A test hand's thumb swings 75° about a spigot on the palm, and this bone links that spigot to the thumb's end bone. Put the datum at the end knuckle's pin: x toward the wrist, y along the pin, z toward the thumb's pad. The spigot's shoulder is centred at (55, 2, -4), and its axis runs along (-0.85, 0.50, 0.18) into the bone. It is 8.6 mm thick for 11 mm, then tapers to a 4 mm nose ending at 15.5 mm. A groove 8 mm from the shoulder suits a 3 × 18 mm spring pin passing 3.5 mm beside the axis, offset toward (-0.53, -0.80, -0.29) and lying along (0, -0.34, 0.94). A return spring of 10.8 mm mean diameter and 0.6 mm wire surrounds the root, reaching 1.3 mm past the shoulder, with a 7 mm leg that points the same way as the pin's offset, 5.4 mm off the axis toward (0, 0.34, -0.94). The end bone's fork has a 12.2 mm slot, a 3 mm pin and a 25° cut-back, and bends 80° against a spring of 9.9 mm bore and 0.9 mm wire, whose 11 mm leg lies in this bone along x, at y = 5.3 and z = -5.4. The hand wears a knit glove 1 mm thick. A cord pulls the thumb sideways with 6 N at (18, 7.5, 11); five bones are made a year.

The cord pulls well outside the spigot, so the joint must not jam under a tilting load. I let the bone run at two places: a 9.0 mm bore on the root and a 4.4 mm bore on the nose, about 13 mm apart. The nose's small radius keeps its share of the friction torque low. Grease fills the 0.2 mm radial play.

The two joint axes are skewed, and a stepped blind bore meets a hinge at an angle. PA12 powder printing makes that in one piece. A cross hole is printed at 2.95 mm and drilled to 3 mm; the pin sprung into it runs in the spigot's groove, so it retains the thumb and stops it both ways.

A 12.8 mm recess, 1.4 mm deep, clears the return spring, with a groove for its leg. Outside a 9 mm radius the face slopes away at 45°.

The outer end is an 11.6 mm tongue with an 8.6 mm spring hub and a free 3.5 mm bore. It is cut back 65°, which with the fork's 25° gives 90° of room for 80°.

The part in FreeCAD (millimetres):

```python
"""Thumb base phalanx. The origin lies 32 mm from the end knuckle's pin, toward the wrist; the axes are the brief's."""

import math
import FreeCAD as App
import Part
from FreeCAD import Vector

KNIT = 1  # thickness of the glove
SKIN = ([(-61, -11, 11, -9, 11), (-32, -13, 13, -12, 12), (-16, -14, 13, -14, 12), (0, -13, 13, -14, 11), (10, -12, 14, -15, 10),
         (22, -10, 14, -16, 7), (31, -8, 14, -17, 4), (42, -4, 25, -19, -5), (54, 3, 28, -18, -9)], 14, 7)
KNUCKLE = 80  # degrees of flexion
BONE = 32  # from knuckle to knuckle
THUMB_ROOT = 2
KNUCKLE_R, KNUCKLE_GAP, TONGUE_W, TONGUE_WEB, HUB_D, LEAD_IN = 6.5, 0.5, 11.6, 3.8, 8.6, 0.4
FORK_LEAN = 25  # the share of the flexion for which the outer bone is cut back
CREASE = 10  # degrees of room beyond full flexion, for the folded knit
PIN_D, PIN_L, PIN_BORE = 3, 18, 3.5  # ISO 8751 light coiled spring pin: sprung into the drilled fork, free in the printed tongue
PIN_PILOT = 2.95  # the fork is drawn as printed, before its 3 mm drill
SPRING_R, LEG_WAY = 5.4, 1.8
SPRING_WIRE = 0.9
SPRING_LEG = 11
SPRING_Y = -1.2
SPRING_W = 6.5  # wound open, so that it fills its hub
SWIVEL_AT, SWIVEL_ROLL, SWIVEL_CONE, SPIGOT_L, SWIVEL_PIN_AT, SWIVEL_RIM, SWIVEL_PLAY = Vector(23, 2, -4), 20, 32, 15.5, 8, 9, 0.2
NOSE_D, NOSE_FROM = 4, 11  # the thumb runs on the spigot's root and on its slim nose, in PTFE grease, so that the cord's pull can't lock it
SWIVEL_PIN_OFF = 3.5  # the pin passes beside the spigot's core, which bears a push on the thumb
SWIVEL = App.Placement(SWIVEL_AT, App.Rotation(Vector(1, 0, 0), SWIVEL_ROLL) * App.Rotation(Vector(0, 0, 1), 90 - SWIVEL_CONE))
THUMB_WIRE = 0.6
THUMB_LEG = 7
THUMB_SPRING_Y = 1


def spline(points, start, end):
    """The smooth cubic edge through the points at parameters 0, 1, 2 and so on, with the given derivatives at its ends."""
    last = len(points) - 1
    c, d = [0.0], [start]
    for i in range(1, last):
        c.append(1 / (4 - c[-1]))
        d.append(((points[i + 1] - points[i - 1]) * 3 - d[-1]) * c[-1])
    slopes = [end]
    for i in range(last - 1, -1, -1):
        slopes = [d[i] - slopes[0] * c[i]] + slopes
    after = [p + m * (1 / 3) for p, m in zip(points, slopes)]
    before = [p - m * (1 / 3) for p, m in zip(points, slopes)]
    poles = [points[0], after[0], *(after[i] * 2 - before[i + 1] for i in range(1, last)), before[-1], points[-1]]
    curve = Part.BSplineCurve()
    curve.buildFromPolesMultsKnots(poles, [4] + [1] * (last - 1) + [4], [float(i) for i in range(last + 1)], False, 3)
    return curve.toShape()


def section(x, y0, y1, z0, z1, mid, power=2.1):
    """The outline across X at x: y0 to y1 wide at height mid, z0 to z1 high; power is 2 for an ellipse, more for a fuller one."""
    y, half, edges = (y0 + y1) / 2, (y1 - y0) / 2, []
    for high in (z1 - mid, z0 - mid):
        turns = [k * math.pi / 400 for k in range(401)]
        rise = [abs(math.sin(t)) ** (2 / power) if 0 < k < 400 else 0 for k, t in enumerate(turns)]
        fine = [Vector(x, y + half * math.copysign(abs(math.cos(t)) ** (2 / power), math.cos(t)), mid + high * r) for t, r in zip(turns, rise)]
        run = [0.0]
        for a, b in zip(fine, fine[1:]):
            run.append(run[-1] + (b - a).Length)
        points = [fine[0]]
        for k in range(1, 12):
            s = run[-1] * k / 12
            i = max(j for j, r in enumerate(run) if r <= s)
            points.append(fine[i] + (fine[i + 1] - fine[i]) * ((s - run[i]) / (run[i + 1] - run[i])))
        points.append(fine[-1])
        way = Vector(0, 0, math.copysign(run[-1] / 12, high))
        edges.append(spline(points, way, way * -1))
    return Part.Wire(edges)


def rounded(row, depth):
    """Rows that close an end over depth, as a dome."""
    x, y0, y1, z0, z1, mid = row
    y, out = (y0 + y1) / 2, []
    for f in (0.12, 0.2, 0.3, 0.4, 0.5, 0.6, 0.7, 0.8, 0.87, 0.93, 0.98):
        out.append((x + depth * (1 - math.sqrt(1 - f * f)), y + (y0 - y) * f, y + (y1 - y) * f, mid + (z0 - mid) * f, mid + (z1 - mid) * f, mid))
    return out


def even(rows, count=32):
    """Rows at even steps, on curves that pass through the given ones without overshooting them."""
    steps = [math.hypot(b[0] - a[0], max(abs(v - u) for u, v in zip(a[1:5], b[1:5]))) for a, b in zip(rows, rows[1:])]
    rates = [[(v - u) / h for u, v in zip(a, b)] for a, b, h in zip(rows, rows[1:], steps)]
    slopes = [rates[0], *([2 * p * q / (p + q) if p * q > 0 else 0 for p, q in zip(a, b)] for a, b in zip(rates, rates[1:])), rates[-1]]
    out = []
    for i in range(count):
        s, k = i * sum(steps) / (count - 1), 0
        while k < len(steps) - 1 and s > steps[k]:
            s, k = s - steps[k], k + 1
        t, h = s / steps[k], steps[k]
        out.append([(1 + 2 * t) * (1 - t) ** 2 * a + t * (1 - t) ** 2 * h * p + t * t * (3 - 2 * t) * b + t * t * (t - 1) * h * q
                    for a, b, p, q in zip(rows[k], rows[k + 1], slopes[k], slopes[k + 1])])
    return out


def skin(wall=0):
    """The smooth solid through the rows of the skin, a wall further in (further out, if negative)."""
    rows, start, end = SKIN
    near = [(rows[max(k - 1, 0)], rows[min(k + 1, len(rows) - 1)]) for k in range(len(rows))]
    rows = [(r[0], *(r[i] + wall * math.hypot(1, (b[i] - a[i]) / (b[0] - a[0])) * (1 if i % 2 else -1) for i in range(1, 5)), (r[3] + r[4]) / 2)
            for r, (a, b) in zip(rows, near)]
    for way, depth in ((1, start), (-1, end)):
        first, rest = (rows[0], rows[1:]) if way > 0 else (rows[-1], rows[-2::-1])
        first = (first[0] + way * wall, *first[1:])
        rows = (rounded(first, way * (depth - wall)) + rest)[::way]
    return Part.makeLoft([section(*r) for r in even(rows)], True, False, False, 8)


def polygon(points):
    """The flat face with those corners."""
    corners = [Vector(*p) for p in points]
    return Part.Face(Part.makePolygon(corners + corners[:1]))


def cylinder(radius, y0, y1):
    """A cylinder about the Y axis, from y0 to y1."""
    return Part.makeCylinder(radius, y1 - y0, Vector(0, y0, 0), Vector(0, 1, 0))


def pin_hole(reach=17):
    """Pilot hole along Y for a spring pin, with a lead-in at each end."""
    r, wide, end = PIN_PILOT / 2, PIN_D / 2 + LEAD_IN, PIN_L / 2
    profile = polygon([(0, -reach, 0), (wide, -reach, 0), (wide, -end, 0), (r, LEAD_IN - end, 0),
                       (r, end - LEAD_IN, 0), (wide, end, 0), (wide, reach, 0), (0, reach, 0)])
    return profile.revolve(Vector(0, 0, 0), Vector(0, 1, 0), 360)


def knuckle_relief():
    """What is cut from the thumb's end to leave a tongue. Below the pin the two butt, and so stop the finger when it is straight."""
    far, wide = 16, 17
    lean = far * math.tan(math.radians(KNUCKLE - FORK_LEAN + CREASE))
    side = -TONGUE_W / 2
    part = polygon([(0, -wide, 0), (0, -wide, -far), (-far, -wide, -far), (-far, -wide, far), (lean, -wide, far)]).extrude(Vector(0, 2 * wide, 0))
    part = part.fuse(cylinder(KNUCKLE_R + KNUCKLE_GAP, -wide, wide))
    part = part.cut(cylinder(KNUCKLE_R, side, side + TONGUE_WEB))
    part = part.cut(cylinder(HUB_D / 2, side, side + TONGUE_W))
    # root of the tongue
    root = polygon([(0, side, 0), (0, side, -KNUCKLE_R), (2 * KNUCKLE_R, side, -2 * KNUCKLE_R), (lean, side, far)])
    part = part.cut(root.extrude(Vector(0, TONGUE_WEB, 0)))
    return part.fuse(cylinder(PIN_BORE / 2, -wide, wide)).removeSplitter()


def leg_slot():
    """Side slot for the spring's inner leg, which bears on its floor."""
    return Part.makeBox(SPRING_LEG + 1, 9, LEG_WAY, Vector(0, SPRING_Y + SPRING_W - SPRING_WIRE, -SPRING_R - SPRING_WIRE / 2))


def swivel_relief():
    """What is cut from the thumb to leave the swivel's socket, about the Y axis."""
    far, hub, room = 30, HUB_D / 2, SPRING_R + 1
    nose, cone_end = NOSE_D / 2, NOSE_FROM + (HUB_D - NOSE_D) / 2
    bore, coil_top = hub + SWIVEL_PLAY, THUMB_SPRING_Y + THUMB_WIRE
    profile = polygon([(0, -far, 0), (far, -far, 0), (far, far - SWIVEL_RIM, 0), (SWIVEL_RIM, SWIVEL_PLAY, 0), (room, SWIVEL_PLAY, 0),
                       (room, coil_top, 0), (bore + LEAD_IN, coil_top, 0), (bore, coil_top + LEAD_IN, 0), (bore, NOSE_FROM + LEAD_IN, 0),
                       (nose + SWIVEL_PLAY, cone_end + LEAD_IN, 0), (nose + SWIVEL_PLAY, SPIGOT_L + LEAD_IN, 0), (0, SPIGOT_L + LEAD_IN, 0)])
    part = profile.revolve(Vector(0, 0, 0), Vector(0, 1, 0), 360)
    # groove for the spring's leg
    part = part.fuse(Part.makeBox(THUMB_LEG + 1, coil_top, 2 * THUMB_WIRE, Vector(-THUMB_LEG - 1, 0, -SPRING_R - THUMB_WIRE / 2)))
    # the pin lies square to the swivel's axis, and beside it
    pin_place = App.Placement(Vector(-SWIVEL_PIN_OFF, SWIVEL_PIN_AT, 0), App.Rotation(Vector(1, 0, 0), 90))
    return part.fuse(pin_hole().transformed(pin_place.toMatrix())).removeSplitter()


outer = -BONE - KNUCKLE_R - 1
part = skin(KNIT).common(Part.makeBox(100 - outer, 400, 400, Vector(outer, -200, -200)))
# the cut at the thumb's base is square to its swivel
beyond = Part.makeBox(400, 400, 400, Vector(-200, -THUMB_ROOT - 1, -200))
part = part.common(beyond.transformed(SWIVEL.toMatrix()))
part = part.cut(swivel_relief().transformed(SWIVEL.toMatrix()))
part = part.cut(knuckle_relief().translated(Vector(-BONE, 0, 0)))
part = part.cut(leg_slot().translated(Vector(-BONE, 0, 0)))

result = part.removeSplitter()
Part.show(result)
```
